This part closes the switch bay of a toy's battery box and keeps the loose electrical parts in place. Datum: the switch's centre; heights from the ledge, 1.6 mm below the case's rim.

- Bay: side walls 59.6 mm apart, front wall 7.4 mm ahead. The cell lid's edge is 4.3 mm behind, and two of its tongues reach 2 mm under this part.
- Switch: 13 × 6.6 mm, top 2.5 mm below the ledge, free only to rise.
- Slider: a pad 18 × 3.5 mm stands up through this part and moves 2 mm each way. Its foot, 29 × 3.6 × 1 mm, runs 0.2 mm below the ledge.
- Two sockets, 11 mm either side, have flanges 9.6 mm wide set into the front wall, from 7.4 to 8.3 mm ahead. They are level with the ledge and must not rise.
- Posts of 4.6 mm, 25 mm either side and 1.6 mm ahead, end 1.8 mm below the ledge, with 1.7 mm pilot holes.
- Children must not open it by hand.
- 100,000 a year.

Everything below is dropped in from above, so one plate can trap it all and save separate clips. It is ABS, 1.6 mm thick to end flush with the rim, and 59.4 × 11.4 mm.

Two ribs, 2.5 mm deep, stand on the switch. They are 4 mm apart, so they also guide the slider's 3.6 mm foot. The slot is 22.6 × 4 mm, which gives the pad its 2 mm each way with 0.3 mm over. The foot still covers the slot's length at both ends of travel. Two tabs reach forward over the socket flanges.

Bosses of 6.8 mm go down 1.8 mm to the posts. Tapping screws of 2.2 mm hold the plate, and their 4.2 mm heads sit sunk in 4.5 mm seats, so fingers can't turn them. The mould parts at the underside, and the cavity forms the seats.

CAD program (build123d, mm):

```python
"""Switch cover. The switch's centre is at x = 0, y = -10.4, and the ledge at z = 16.4; y runs rearwards."""

from build123d import *

GAP = 0.1  # play round the tabs over the socket flanges
SCREW_CLEAR = 2.5
SCREW_HEAD = 4.2
BOX_HALF = 31.5
BOX_FRONT = -19.5
BOX_HIGH = 18
BOX_WALL = 1.7
LID_T = 1.6
PARTITION_Y = -6.2
DECK = BOX_HIGH - LID_T
PATCH_X = 11
JACK_FLANGE = (9.6, 7, 0.9)
JACK_Y = BOX_FRONT + 0.8
COVER_BOSS = 1.8
COVER_SEAT = 0.3
COVER_SCREWS = [(-25, -12), (25, -12)]
SWITCH_AT = (0, -10.4, 10.4)
SWITCH_SIZE = (13, 6.6, 3.5)
SWITCH_TRAVEL = 2
SLIDER = (18, 3.6, 1.4)
UP = (Align.CENTER, Align.CENTER, Align.MIN)
DOWN = (Align.CENTER, Align.CENTER, Align.MAX)

(sx, sy, sz), front, rear = SWITCH_AT, BOX_FRONT + BOX_WALL + 0.1, PARTITION_Y - 0.1
with BuildPart() as cover:
    with BuildSketch(Plane.XY.offset(DECK)):
        with Locations((0, (front + rear) / 2)):
            RectangleRounded(2 * (BOX_HALF - BOX_WALL - 0.1), rear - front, 0.5)
        with Locations((-PATCH_X, JACK_Y + GAP), (PATCH_X, JACK_Y + GAP)):
            Rectangle(JACK_FLANGE[0] - GAP, 2, align=(Align.CENTER, Align.MIN))  # hold the sockets down
    extrude(amount=LID_T)
    with Locations(*[(*at, DECK) for at in COVER_SCREWS]):
        Cylinder(3.4, COVER_BOSS, align=DOWN)
        Cylinder(SCREW_CLEAR / 2, 4 * LID_T, mode=Mode.SUBTRACT)
        with Locations((0, 0, -COVER_SEAT)):
            Cylinder(SCREW_HEAD / 2 + 0.15, 2 * LID_T, align=UP, mode=Mode.SUBTRACT)
    with Locations((sx, sy, DECK)):
        with GridLocations(1, SLIDER[1] + 0.4 + 1.2, 1, 2):
            Box(SWITCH_SIZE[0] - 2, 1.2, DECK - sz - SWITCH_SIZE[2], align=DOWN)  # hold the switch down
        Box(SLIDER[0] + 2 * SWITCH_TRAVEL + 0.6, SLIDER[1] + 0.4, 4 * LID_T, mode=Mode.SUBTRACT)

result = cover.part
```
